Beside a drone's frame a plate carries a launch tube and one side of the battery tray. From the aircraft's centre, the frame plate ends at x = 178 and two 8 mm ribs reach out over our plate to x = 240 at y = ±50, with M4 threads at x = 208 and 231. Two tube saddles, 98 × 24 mm, are drawn up against its underside, centred at (288, ±65), by M5 screws at x = 262 and 314 that go on into posts above. At 3.9 g the tube pulls down with 168 N. M5 tray hangers at (190, ±72) pull 85 N each. It lives outdoors, and we need 400 a year.

The tube hangs 57 mm outside the last rib screws, so the plate bends there: 168 N × 57 mm = 9.6 N m. With two 4.5 mm holes taken out, 151 mm of width remains. At 3 mm thick that gives 42 MPa, which phenolic laminate bears. It is light, doesn't corrode and is routed from sheet with no tooling.

The plate starts at x = 178.5, half a millimetre from the frame, and ends at 347, 10 mm past the saddles. Its 160 mm width covers them by 3 mm at each side, so they bear on their full faces. Four 4.5 mm holes take the rib screws and six 5.5 mm holes the saddle and hanger screws. All corners are rounded to 4 mm. The plate is symmetrical about x, so turned half round it serves the other side too.

The part in CadQuery (millimetres):

```python
"""Carrier bottom."""

import cadquery as cq

SIDES = (-1, 1)
CLEAR = {3: 3.4, 4: 4.5, 5: 5.5, 6: 6.6}  # clearance holes, ISO 273 medium


def four(x, y):
    return [(i * x, k * y) for i in SIDES for k in SIDES]


PLATE = 3
WAIST_X = 178
PLATE_CORNER = 4
CARRIER_END, CARRIER_W = 347, 160
RIB_Y = 50
RIB_SCREWS_X = (130, 166, 208, 231)
TUBE_X = 288
SADDLE_Y = 65
SADDLE_POST_X = 26
HANGER_Y = 72
TRAY_POST_X = 190
CARRIER_POSTS = [(TUBE_X + x, y) for x, y in four(SADDLE_POST_X, SADDLE_Y)]
CARRIER_RIB_SCREWS = [(x, s * RIB_Y) for x in RIB_SCREWS_X[2:] for s in SIDES]
CARRIER_SIZE, CARRIER_AT = (CARRIER_END - WAIST_X - 0.5, CARRIER_W), ((CARRIER_END + WAIST_X + 0.5) / 2, 0)
holes = [(CLEAR[4], CARRIER_RIB_SCREWS), (CLEAR[5], CARRIER_POSTS + [(TRAY_POST_X, s * HANGER_Y) for s in SIDES])]

plate = (
    cq.Workplane("XY")
    .center(*CARRIER_AT)
    .rect(*CARRIER_SIZE)
    .extrude(PLATE)
    .edges("|Z")
    .fillet(PLATE_CORNER)
)
for d, spots in holes:
    plate = plate.cut(cq.Workplane("XY").pushPoints(spots).circle(d / 2).extrude(PLATE))

result = plate
```
